Background: a mains panel for a 19 inch rack has a case 432 wide and 660 deep. An electrician opens one front corner of its top; the rest stays shut after the factory.

Requirements for the piece that closes the rest (x from the middle, y from the rear, mm):

- Leave free the corner from x 0 to 216 and y 450 to 660, where a separate cover lies level with it.
- Fix to M3 tapped holes at x ±207 with y 20, 230 and 440, and at −207/650, −10/650, 26/440 and 81/20.
- The supports' top is 85 above the underside of the case; nothing may pass 88.1.
- Take an M4 earth lug inside, above a floor stud at −185/360.
- Weigh 3.2 kg at most.
- Come off and go on again with a screwdriver.

A flat L covers everything outside the electrician's corner, with a 0.5 mm gap to the neighbouring cover. It needs no bends, because the case already supports it along its sides.

The mass limit sets the sheet. The L has an area of 0.24 m², so 1.5 mm steel weighs 2.8 kg and 2 mm would weigh 3.8 kg. The top then lies at 86.5 mm, 1.6 mm under the limit, and pan heads would use that up. The ten screws are therefore countersunk: 5.6 mm across at 90°, 1.1 mm deep, which leaves 0.4 mm of straight hole under each head.

It is turret punched from DC01 and powder coated. Paint insulates, so the lid does not count on its screws for earth. A 4 mm hole takes a clinched stud for the lead, directly above the one in the floor. The outer corners have a 1.5 mm radius.

The part in CadQuery (millimetres):

```python
"""Lid."""

import cadquery as cq

W, D = 432, 660
T = 1.5
CLEAR_M3 = 3.4
SUNK_D = 5.6
GAP = 0.5  # between the edges of two sheets
SCREW_X = W / 2 - 9
ACCESS_Y, LID_EDGE, LID_R = 450, 10, 1.5
FRONT_ROW = D - LID_EDGE
LID_ROWS = (20, 230, ACCESS_Y - LID_EDGE)
BAY_SCREWS = [(26, ACCESS_Y - LID_EDGE), (LID_EDGE, ACCESS_Y + LID_EDGE)]
DIVIDER_SCREW = (81, LID_ROWS[0])  # holds the lid's rear edge down
LID_SCREWS = [(s * SCREW_X, y) for s in (-1, 1) for y in LID_ROWS] + [(-SCREW_X, FRONT_ROW), (-LID_EDGE, FRONT_ROW), BAY_SCREWS[0], DIVIDER_SCREW]
LID_OUTLINE = [(-W / 2, 0), (W / 2, 0), (W / 2, ACCESS_Y - GAP), (-GAP, ACCESS_Y - GAP), (-GAP, D), (-W / 2, D)]
LID_STUD = (-185, 360)
STUD_HOLE = 4

result = (
    cq.Workplane("XY")
    .polyline(LID_OUTLINE)
    .close()
    .extrude(T)
    .edges("|Z")
    .filter(lambda e: abs(e.Center().x) > W / 4 or e.Center().y > ACCESS_Y)
    .fillet(LID_R)
    .faces(">Z")
    .workplane(origin=(0, 0, T))
    .pushPoints(LID_SCREWS)
    .cskHole(CLEAR_M3, SUNK_D, 90)
    .pushPoints([LID_STUD])
    .hole(STUD_HOLE)
)
```
